Design the sheet that makes up the 36 mm active length of an eight-pole, three-phase servo motor; 720,000 are needed a year. Inside it turns a rotor of 86.6 mm, whose magnets cover 38° a pole and put about 0.9 T in the gap. The winding has 18 coils, one coil side to a slot, each of 46 turns of two wires 0.83 mm over the enamel, drawn in from the bore. The stack is also the motor's outer wall between two castings: four lobes, 155 mm across flats that are 76.6 mm wide before rounding, with valleys 73 mm from the axis that must stay free for mounting screws. From the axis, M6 screws pass at (70, 33) and a 6 mm spring pin at (71, -33.5), the screws repeated every 90°. Field frequency is 200 Hz at rated speed.

Eighteen coils with a slot for each side make 36 slots. The sheet is 0.5 mm M400-50A, stamped in a progressive die, which this number easily pays for.

An 88 mm bore leaves 0.7 mm round the rotor. Each tooth gathers 7.7 mm of bore, so at 4.2 mm wide it carries 0.9 × 7.7 / 4.2 = 1.65 T. Its sides are parallel, so the flux density stays even along it and the slot takes all the remaining width. The slots end in a round 65.3 mm from the axis. That leaves 8.6 mm of yoke at its narrowest, beside the valleys, where half a magnet's flux gives 1.5 T.

The slot mouth is 2.2 mm, enough for two wires side by side. The outline is drawn 0.3 mm inside the castings' full section. The front casting's draft has taken 0.6 mm off each side where it meets the stack, so the sheets stand 0.3 mm out from its edge, and lie 0.3 mm inside the rear casting's. The pin's hole is repeated in all four lobes, so the sheet looks the same after every quarter turn.

The model, in CadQuery:

```python
"""Stator lamination."""

from math import atan2, cos, hypot, radians, sin, sqrt, tan
import cadquery as cq

HALF = 77.5
LOBE_HALF = 38.3
VALLEY = 51.5
LOBE_R, VALLEY_R = 4, 8
TIE_AT = (70, 33)
TIE_HOLE = 6.6
CASE_AT = (71, -33.5)
DOWEL_D = 6
SHEET = 0.5
STACK_INSET = 0.3
BORE_D, SLOTS, TOOTH_W, SLOT_MOUTH, TIP_H, SLOT_END = 88, 36, 4.2, 2.2, 1, 62
SLOT_PITCH = 360 / SLOTS
SLOT_START = BORE_D / 2 + TIP_H


def turned(point, angle):
    """A point turned about the origin."""
    a = radians(angle)
    return (point[0] * cos(a) - point[1] * sin(a), point[0] * sin(a) + point[1] * cos(a))


def pinwheel(point):
    return [turned(point, 90 * k) for k in range(4)]


def reach(edge):
    """An upright edge's distance from the axis."""
    return hypot(edge.Center().x, edge.Center().y)


def lobes(height, inset=0.0):
    """The body's section, extruded."""
    turn = atan2(HALF - VALLEY, VALLEY - LOBE_HALF)  # between a lobe's end and its flank
    half = HALF - inset
    lobe_half = LOBE_HALF - inset * tan(turn / 2)
    valley = VALLEY - inset / cos(turn - radians(45)) / sqrt(2)
    corners = [(half, -lobe_half), (half, lobe_half), (valley, valley)]
    return (
        cq.Workplane("XY")
        .polyline([turned(p, 90 * k) for k in range(4) for p in corners])
        .close()
        .extrude(height)
        .edges("|Z")
        .filter(lambda e: reach(e) > HALF)
        .fillet(LOBE_R - inset)
        .edges("|Z")
        .filter(lambda e: reach(e) < HALF)
        .fillet(VALLEY_R + inset)
    )


def slot_half(r, inset=0.0):
    """Half the width of a slot between parallel-sided teeth."""
    a = radians(SLOT_PITCH / 2)
    return r * tan(a) - (TOOTH_W / 2 + inset) / cos(a)


def slot_corners(start, inset=0.0):
    """A round-bottomed slot along +x: where a flank begins, where it meets the round, and the round's radius."""
    a = radians(SLOT_PITCH / 2)
    radius = SLOT_END * sin(a) - TOOTH_W / 2 - inset
    return (start, slot_half(start, inset)), (SLOT_END - radius * sin(a), radius * cos(a)), radius


def slot_room(start, height, inset=0.0):
    (x0, y0), (x1, y1), radius = slot_corners(start, inset)
    return (
        cq.Workplane("XY")
        .moveTo(x1, y1)
        .lineTo(x0, y0)
        .lineTo(x0, -y0)
        .lineTo(x1, -y1)
        .threePointArc((SLOT_END + radius, 0), (x1, y1))
        .close()
        .extrude(height)
    )


mouth = cq.Workplane("XY").center(BORE_D / 2, 0).rect(2 * TIP_H + 1, SLOT_MOUTH).extrude(SHEET)
slot = slot_room(SLOT_START, SHEET).union(mouth).val()
slots = cq.Workplane("XY").polarArray(0, 0, 360, SLOTS).eachpoint(lambda loc: slot.moved(loc))

sheet = (
    lobes(SHEET, STACK_INSET)
    .cut(cq.Workplane("XY").circle(BORE_D / 2).extrude(SHEET))
    .cut(slots)
    .cut(cq.Workplane("XY").pushPoints(pinwheel(TIE_AT)).circle(TIE_HOLE / 2).extrude(SHEET))
    .cut(cq.Workplane("XY").pushPoints(pinwheel(CASE_AT)).circle(DOWEL_D / 2).extrude(SHEET))
)

result = sheet
```
